The control gear of a machine is to be wired on the bench and then put into a bought cabinet through its 349 x 449 mm door opening. The cabinet has four M6 pillars, 300 mm apart across and 410 mm in height, that stand 10.5 mm off its back wall. Measured from the middle, three 35 mm rails sit at heights 140, -32 and -164 mm and two wiring ducts at 45 and -110 mm, each 300 mm long with M4 holes at 142 mm either side; together with their devices they weigh 5.3 kg. One panel a year, in a dry cabinet.

To pass the door opening freely, the panel is 330 x 430 mm. That leaves 9.5 mm on every side and still puts metal round the four pillar holes, whose centres are 15 and 10 mm from the edges. A finger is some 15 to 20 mm thick and would be pinched in that gap, and the thin slotted walls of the ducts are no handles. The panel weighs 7.5 kg with its load, so it goes in held from the front by two loops of 4 mm cord through its upper pillar holes. Once the two lower screws hold, each loop in turn gives way to its screw.

A flat sheet 2 mm thick is enough. The load is only 52 N, hung on four M6 screws, and the three steel rails stiffen the sheet across its width, so it needs no folded edges.

Two millimetres would hold barely three turns of an M4 thread. The ten holes for rails and ducts are therefore plain, 4.5 mm, for screws with nuts behind, where the pillars leave 10.5 mm of room.

Galvanised sheet needs no paint. Everything, including the 5 mm corners, comes from one laser cut.

The model, in CadQuery:

```python
"""Mounting panel."""

import cadquery as cq

CLEARANCE = {3: 3.4, 4: 4.5, 5: 5.5, 6: 6.6, 8: 9.0, 12: 13.5}
PANEL = (330, 430)
PANEL_T = 2
PANEL_HOLES = (300, 410)
DIN_ROWS, DUCT_ROWS, DIN_L = (140, -32, -164), (45, -110), 300  # EN 60715 rails

PANEL_SCREWS = [(x, z) for z in DIN_ROWS + DUCT_ROWS for x in (-DIN_L / 2 + 8, DIN_L / 2 - 8)]
radius = 5

result = (
    cq.Workplane("XY")
    .box(*PANEL, PANEL_T, centered=(True, True, False))
    .edges("|Z")
    .fillet(radius)
    .faces(">Z")
    .workplane(origin=(0, 0, PANEL_T))
    .pushPoints(PANEL_SCREWS)
    .hole(CLEARANCE[4])
    .faces(">Z")
    .workplane(origin=(0, 0, PANEL_T))
    .rarray(*PANEL_HOLES, 2, 2)
    .hole(CLEARANCE[6])
)
```
